- One of two side plates that hold the drive of a drone's folding leg together. 320 a year.
- Datum: the leg's hinge pin, x outward along the arm, z up; mm.
- Hinge pin: 5 mm, at (0, 0), a close fit.
- The drive nut's 5 mm trunnion slides level at z = 13, from x = -6.1 to 13.0, and must stop hard at both ends.
- A thrust plate, 3 thick, pushes along x through a 5 high tab at (-15.5, 13).
- Two 5 mm dowels at (-26, 23) and (-9, 25) hang the part in the arm.
- Landing: 130 N upward at the foot, at x = 160, which puts 800 N in the screw and presses the nut's trunnion up against its slot with 800 N more; the two plates share all of it. Also 100 N sideways at the foot, 0.4 m away.
- Wet and dusty; thousands of leg movements.

Hinge, screw thrust and nut must hold their places under 800 N, which plastic round them could not do. One flat plate with all the holes closes that force in steel: the thrust goes in at the tab and comes back at the hinge.

The dowels lie 17.1 mm apart, and the foot's 130 N acts 178 mm from their middle. That is 23 N m, or 1,350 N on each dowel, about 680 N from each plate. I use 2 mm stainless 420, cut by laser and then hardened. The worst place is a slot's end under a sideways landing, where I estimate 890 N/mm², still to be tested; soft stainless would yield.

The long slot is 5.2 mm high and 24.1 mm long, so its ends stop the trunnion at the two positions. At least 2.6 mm of metal remains under it and 3 mm beyond its outer end. Above it there are at least 6.4 mm, where a landing presses the trunnion upward with 400 N in each plate.

The hinge hole is 5.02 mm, because play there shows at the foot. A laser strays by up to 0.1 mm, so it cuts this hole at 4.5 mm, and wire erosion brings it to 5.02 mm after hardening. The dowel holes are 5.1 mm, so that both dowels enter. The laser alone could leave them at 5.0 mm, too tight for the dowels, so they too are cut at 4.5 mm and finished by wire erosion in the same setting.

CAD program (CadQuery, mm):

```python
"""Guide plate. Its long slot guides the nut's trunnion, and that slot's ends are the leg's stops.

It is drawn lying flat, with y for the brief's z, and the hinge pin is at (59, -28) instead of (0, 0).
"""

import math
import cadquery as cq

HINGE, HINGE_D, LEG_SWING = (59, -28), 5, 70
SCREW_Z = -15
CRANK_LEAN = 25
TRUNNION_D = 5
CHAMBER_X = (45, 78)
GUIDE_T = 2
GUIDE = [(28.5, -8), (28.5, -2.5), (31, -0.3), (47, 1.5), (53, 1.5), (62, -6), (77.5, -6), (77.5, -20.2), (72.5, -20.2), (72.5, -24.5), (64, -31.3), (59, -33.4), (54, -31.5), (50.5, -27), (50.5, -20.2),
         (39, -20.2), (36, -12), (31, -9.8)]
HANGERS = ((33, -5), (50, -3))
HANGER_D = 5
THRUST_T = 3
THRUST_TAB = 5


def tan(degrees):
    return math.tan(math.radians(degrees))


NUT_X = HINGE[0] - (SCREW_Z - HINGE[1]) * tan(CRANK_LEAN)
NUT_TRAVEL = HINGE[0] + (SCREW_Z - HINGE[1]) * tan(LEG_SWING - CRANK_LEAN) - NUT_X
HANGER_BORE = HANGER_D + 0.1

plate = (
    cq.Workplane("XY")
    .polyline(GUIDE).close()
    .pushPoints([(NUT_X + NUT_TRAVEL / 2, SCREW_Z)])
    .slot2D(NUT_TRAVEL + TRUNNION_D + 0.05, TRUNNION_D + 0.2)
    .pushPoints([(CHAMBER_X[0] - THRUST_T / 2, SCREW_Z)])
    .rect(THRUST_T + 0.15, THRUST_TAB + 0.2)
    .pushPoints([HINGE])
    .circle(HINGE_D / 2 + 0.01)
    .pushPoints(HANGERS)
    .circle(HANGER_BORE / 2)
    .extrude(GUIDE_T)
)

result = plate
```
